- At each corner of a mobile robot's base, a bracket holds the plastic cover's top flange and a panel with a switch, such as the emergency stop. 1,200 a year.
- Datum: robot's centre line at floor level; x outward, z up, y along the robot from the end of the frame's cross wall inward, mm.
- Cross wall, to be welded to: y 0–5, with a ledge at z 126 from x 221 to 229 for the bracket's foot, an upright edge at x 221 from z 126 to 161, and a level edge at z 165 from x 200 to 217.
- Cover flange: rests at z 169 from x 202 outward; M4 screw from above at x 210, y 35.
- Switch panel: 53 × 26, back at x 225, centre y 35, z 148.5; M4 screws 20 either side of the centre. The switch's nut, 22 across corners, stands behind the panel.
- A hand may hit the switch with 200 N.

Two faces at right angles are needed, one level for the cover and one upright for the switch. A single bend in 4 mm S235 gives both, and the steel welds to the cross wall.

The bracket is 70 mm wide, so it reaches past the 53 mm panel at both ends, and the cover's screw comes on its middle line. A 23 mm hole lets the switch's 22 mm nut through. The switch can therefore be mounted on its panel on the bench and screwed on from outside. Both panel screws and the cover's screw find M4 threads in the sheet, one diameter deep.

The 23 mm hole ends at z 160, only 1 mm below the start of the bend, where two sheet thicknesses, 8 mm, are usual. Cut in the flat blank, it would be pulled out of shape and its rim could bulge under the panel. It is therefore cut after bending, from outside, and the cover's thread, 5 mm from the bend, is drilled and tapped then too. The model notes this order at both holes.

The post stands out from the wall. A blow of 200 N acts 30 mm from the weld and gives 6 N m. Counting only the 35 mm of upright web along the wall, the section is 35 × 4² / 6 = 93 mm³, and the stress is 64 MPa.

The model, in FreeCAD:

```python
"""Shell post. Holds the flange of the shell (the plastic cover) and a switch plate. y = 0 is the middle of its width, at y 35 in the brief."""

import math
import FreeCAD as App
import Part
from FreeCAD import Vector

WALL = 3
SHELL_TOP = 172
SHELL_LIP_W = 202  # inner edge of the cover's flange
SLOT_Z, SLOT_TOP = 135, 162
SWITCH_PLATE_SCREW = 20
POST_X, POST_W, POST_T, POST_Z, POST_HOLE, SHELL_SCREW_X = 225, 70, 4, 126, 23, 210  # shell posts
SLOT_MID = (SLOT_Z + SLOT_TOP) / 2


def pair(u, v):
    return [(u, v), (-u, v)]


def folded(x, z, end_x, end_z, thickness, y):
    """Section of a bent sheet with its outer corner at x, z; the inner radius is one thickness."""
    inner, outer = thickness, 2 * thickness
    cx, cz = x - outer, z - outer
    diagonal = math.sqrt(0.5)

    def bend(radius):
        return [
            Vector(cx + radius, y, cz),
            Vector(cx + radius * diagonal, y, cz + radius * diagonal),
            Vector(cx, y, cz + radius),
        ]

    a, b, c = bend(outer)
    d, e, f = bend(inner)
    outer_foot, inner_foot = Vector(x, y, end_z), Vector(x - thickness, y, end_z)
    outer_end, inner_end = Vector(end_x, y, z), Vector(end_x, y, z - thickness)
    edges = [
        Part.LineSegment(outer_foot, a).toShape(),
        Part.Arc(a, b, c).toShape(),
        Part.LineSegment(c, outer_end).toShape(),
        Part.LineSegment(outer_end, inner_end).toShape(),
        Part.LineSegment(inner_end, f).toShape(),
        Part.Arc(f, e, d).toShape(),
        Part.LineSegment(d, inner_foot).toShape(),
        Part.LineSegment(inner_foot, outer_foot).toShape(),
    ]
    return Part.Face(Part.Wire(edges))


top = SHELL_TOP - WALL
section = folded(POST_X, top, SHELL_LIP_W - 2, POST_Z, POST_T, -POST_W / 2)
post = section.extrude(Vector(0, POST_W, 0))

holes = [
    # drilled and tapped after bending
    Part.makeCylinder(4 / 2, POST_T, Vector(SHELL_SCREW_X, 0, top), Vector(0, 0, -1)),
    # cut after bending, as it ends 1 from the bend
    Part.makeCylinder(POST_HOLE / 2, POST_T, Vector(POST_X, 0, SLOT_MID), Vector(-1, 0, 0)),
]
for y, z in pair(SWITCH_PLATE_SCREW, SLOT_MID):
    holes.append(Part.makeCylinder(4 / 2, POST_T, Vector(POST_X, y, z), Vector(-1, 0, 0)))
post = post.cut(holes)

result = post
Part.show(result)
```
